Design the long shaft that carries the drive of a robot's last axis through its forearm. It runs inside a hollow shaft with a 16 mm bore. Measure from the rear face of the spur wheel on its rear end.

- Spur wheel: 0 to 12, bore 10, keyway 3 wide. It must come off for service.
- Bronze bushes in the hollow shaft, bore 12.1: 16 to 36 and 941 to 961.
- Steady bush, bore 12.04, bonded on with its middle at 488.5.
- Thrust collar, bore 11.98, behind the front bush.
- Mitre gear, bore 11.98, 961 to 978, pressed on. Its apex is at 991; stay 10 short of that.

Torque is 2.9 N m, at most 6.1. Speed reaches 1,680 rpm, and 28 turns here make one at the tool. It runs in grease. The rear end must be free to grow. Ten a year.

Bushes, collar and mitre gear all want the same diameter, so most of this shaft is one plain ground bar of 12.01 mm. Collar and gear press onto it at the front and locate it there; the rear just slides in its bush. It is 979.3 long, sawn from 42CrMo4 bar.

Stress is no issue: even at the rear seat, where the keyway and the thread leave the least steel, 6.1 N m give about 60 MPa. Twist matters more. At 2.9 N m the bar winds up by about 1°, which the 28:1 behind it cuts to 0.035° at the tool.

Between the end bushes alone, 925 mm apart, a 12 mm bar would whirl at about 1,700 rpm, just where it runs. The steady bush halves the span and lifts that fourfold.

Only the rear end is stepped, to 9.98 mm, so that the wheel slides on by hand over a 3 mm key. An M4 thread in the end holds it. The seat ends 0.2 mm inside the wheel's face, so that the screw clamps the wheel.

CAD program (OpenSCAD, mm):

```openscad
// Inner shaft. It is located at the wrist, where the mitre gear's hub and the
// thrust collar lie on either side of the front bush. Its rear end is free to
// move along. z = 174 is the rear face of the spur wheel, from which the brief
// measures.

$fn = 96;
eps = 0.01;

BEARING_FIT = 0.01;  // k5 in an inner ring, N7 round an outer ring
UNDERSIZE = 0.02;  // a keyway in a shaft
SLIP = 0.02;  // off a shaft or onto a seat, where a part slides on by hand
PITCH = 0.7;  // M4
KEY_LENGTH = 10;
KEY_WIDTH = 3;
KEYWAY_DEPTH = 1.8;  // DIN 6885, in the shaft
FOREARM = 1270;
WHEEL_6_X = 174;
WHEEL_6_WIDTH = 12;
WHEEL_6_BORE = 10;
INNER_SHAFT = 12;
CHEEK_MODULE = 1.5;
CHEEK_PINION_TEETH = 60;
CHEEK_WHEEL_TEETH = 80;
END_GAP = 0.2;
MITRE_MODULE = 1.75;
MITRE_TEETH = 20;
BEVEL_FACE = 6;
MITRE_R = MITRE_MODULE * MITRE_TEETH / 2;
CROSS_SHAFT_X = -CHEEK_MODULE * (CHEEK_PINION_TEETH + CHEEK_WHEEL_TEETH) / 2;
EDGE = 0.3;

BEVEL_X = FOREARM + CROSS_SHAFT_X;
WHEEL_6_END = WHEEL_6_X + WHEEL_6_WIDTH;
SHAFT_START = WHEEL_6_X + END_GAP;
SHAFT_END = BEVEL_X - MITRE_R + BEVEL_FACE;

// A round piece along z, with both ends' outer edges chamfered.
module chamfered_rod(d, from, to, edge = EDGE) {
    r = d / 2;
    rotate_extrude()
        polygon([
            [0, from], [r - edge, from], [r, from + edge],
            [r, to - edge], [r - edge, to], [0, to]
        ]);
}

module turned_shaft() {
    seat_r = (WHEEL_6_BORE - SLIP) / 2;
    shaft_r = (INNER_SHAFT + BEARING_FIT) / 2;
    chamfered_rod(2 * shaft_r, WHEEL_6_END, SHAFT_END);
    rotate_extrude()
        polygon([
            [0, SHAFT_START], [seat_r - EDGE, SHAFT_START],
            [seat_r, SHAFT_START + EDGE], [seat_r, WHEEL_6_END],
            [seat_r - EDGE, WHEEL_6_END + EDGE], [0, WHEEL_6_END + EDGE]
        ]);
}

// A blind tapped hole for a screw that goes in so far, with the drill's run-out and point.
module tapped(m, engaged) {
    depth = ceil(engaged + 2 * PITCH);
    core = round((m - PITCH) * 10) / 10;
    drilled = depth + ceil(2 * PITCH);
    rotate_extrude()
        polygon([
            [0, -drilled - core / 2 * tan(20)], [core / 2, -drilled],
            [core / 2, -depth], [m / 2, -depth], [m / 2, eps], [0, eps]
        ]);
}

// About the key's middle. The keyway, P9, is that much under the key's width.
module key_outline(width, under = UNDERSIZE) {
    d = width - under;
    hull()
        for (side = [-1, 1])
            translate([0, side * (KEY_LENGTH - d) / 2])
                circle(d = d);
}

// With the shaft along z and its surface at x = 0.
module shaft_keyway(width) {
    translate([-KEYWAY_DEPTH, 0, 0])
        rotate([90, 0, 90])
            linear_extrude(width)
                key_outline(width);
}

difference() {
    turned_shaft();
    translate([WHEEL_6_BORE / 2, 0, WHEEL_6_X + WHEEL_6_WIDTH / 2])
        shaft_keyway(KEY_WIDTH);
    translate([0, 0, SHAFT_START])
        rotate([180, 0, 0])
            tapped(4, 7);
}
```
